Between the two stages of a planetary gear motor, a sun gear takes 18.85 N m from the first carrier to three 44-tooth, module 1 planets at 31.5 mm radius, at about 360 rpm in either direction. Measured from the output shaft's inner end, the planets lie at 2.65 to 19.65 mm, the carrier, 10 mm thick and fixed to the sun, at 26 to 36 mm, and the motor shaft's tip at 39 mm. Sun and carrier have no bearing and float together in their meshes, so each end of the sun takes a bronze thrust button with an 8 mm shank and a 2.5 mm thick head, with 0.5 mm left to the shaft it faces; the gears run in oil, and 2,500 suns are needed a year.

The planets at 31.5 mm call for 2 x 31.5 - 44 = 19 teeth. Each mesh carries 18,850 / (3 x 9.5) = 661 N, and on 16 mm of tooth width at 2.27 mm relative radius that gives a contact pressure of about 840 MPa. Soft steel wouldn't last, so the sun is hobbed from 16MnCr5 and case-hardened.

The teeth run over the whole length. At the rear 10 mm they are turned down from 21 to 20.04 mm and become the spline that presses into the carrier. One hobbing pass thus cuts both gear and spline, and the small step stops against the carrier.

The length is what the two shafts leave: 39 - 2 x (2.5 + 0.5) = 33 mm. An 8 mm bore runs through for the shanks of both buttons. It leaves 4.25 mm of steel under the tooth roots, where torsion is about 23 MPa.

The model, in build123d:

```python
"""Second sun. Its teeth, turned down at one end, are the spline in the first carrier.

Z runs toward the motor from the sun's front end, which lies 3 mm from the output shaft's inner end.
A name that ends in _Z is a station counted from the housing's front wall; that shaft end is at 61.
"""

from math import acos, cos, degrees, pi, radians, sin, tan
from build123d import *

PRESS = 0.04
JOINT_Z = 114
GASKET_GAP = 0.35
ADAPTER_L = 25.3
MOTOR_Z = JOINT_Z + (ADAPTER_L + 2 * GASKET_GAP)
SHAFT_TAIL_Z = 61
MODULE = 1
PRESSURE_ANGLE = 20
THINNING = 0.06
SUN_TEETH = (37, 19)
CARRIER_FACE_Z = (97, 62)
CARRIER_T = (10, 14)
SUN_STEP_D = 20
SUN_BORE = 8
BUTTON_T = 2.5
SUN_FLOAT = 0.5
MOTOR_SHAFT_L = 40
MOTOR_TIP_Z = MOTOR_Z - MOTOR_SHAFT_L
SECOND_SUN_Z = SHAFT_TAIL_Z + SUN_FLOAT + BUTTON_T
SECOND_SUN_L = MOTOR_TIP_Z - SUN_FLOAT - BUTTON_T - SECOND_SUN_Z


def polar(radius, angle):
    return radius * cos(radians(angle)), radius * sin(radians(angle))


def outline(points, plane=Plane.XZ):
    """A sketch through points (u, v) or (u, v, corner radius)."""
    with BuildSketch(plane) as sketch:
        with BuildLine():
            Polyline([p[:2] for p in points], close=True)
        make_face()
        for u, v, radius in (p for p in points if len(p) == 3):
            fillet(sketch.vertices().sort_by_distance((u, v, 0))[0], radius)
    return sketch.sketch


def turned(profile, mode=Mode.ADD):
    """Revolves what lies between the axis and a profile of (r, z)."""
    revolve(outline([(0, profile[0][1]), *profile, (0, profile[-1][1])]), Axis.Z, mode=mode)


def gear(teeth, addendum=1, dedendum=1.25, thinning=THINNING, turn=0):
    """An involute spur outline with a tooth on +X."""
    pitch = MODULE * teeth / 2
    base, tip, root = pitch * cos(radians(PRESSURE_ANGLE)), pitch + addendum * MODULE, pitch - dedendum * MODULE
    start = max(base, root)

    def involute(r):
        return tan(acos(base / r)) - acos(base / r)

    def flank(r, tooth, side):
        half = (pi * MODULE / 2 - thinning) / (2 * pitch) + involute(pitch) - involute(max(r, base))
        return polar(r, turn + tooth * 360 / teeth + side * degrees(half))

    edges = []
    for k in range(teeth):
        for side in (-1, 1):
            edges.append(Edge.make_three_point_arc(*(flank(r, k, side) for r in (start, (start + tip) / 2, tip))))
            if root < base:
                edges.append(Edge.make_line(flank(root, k, side), flank(base, k, side)))
        edges += [Edge.make_three_point_arc(flank(tip, k, -1), flank(tip, k, 0), flank(tip, k, 1)),
                  Edge.make_three_point_arc(flank(root, k, 1), flank(root, k + 0.5, 0), flank(root, k + 1, -1))]
    return Face(Wire(edges))


def tip_d(teeth):
    return MODULE * (teeth + 2)


SUN_STEP = CARRIER_FACE_Z[0] - CARRIER_T[0] - SECOND_SUN_Z
SECOND_SUN = [(tip_d(SUN_TEETH[1]) / 2 - 0.5, 0), (tip_d(SUN_TEETH[1]) / 2, 0.5), (tip_d(SUN_TEETH[1]) / 2, SUN_STEP),
              ((SUN_STEP_D + PRESS) / 2, SUN_STEP), ((SUN_STEP_D + PRESS) / 2, SECOND_SUN_L - 0.5), (SUN_STEP_D / 2 - 0.5, SECOND_SUN_L)]

with BuildPart() as sun:
    extrude(gear(SUN_TEETH[1], addendum=1.1), SECOND_SUN_L, dir=(0, 0, 1))
    turned(SECOND_SUN, Mode.INTERSECT)
    Hole(SUN_BORE / 2)

result = sun.part
```
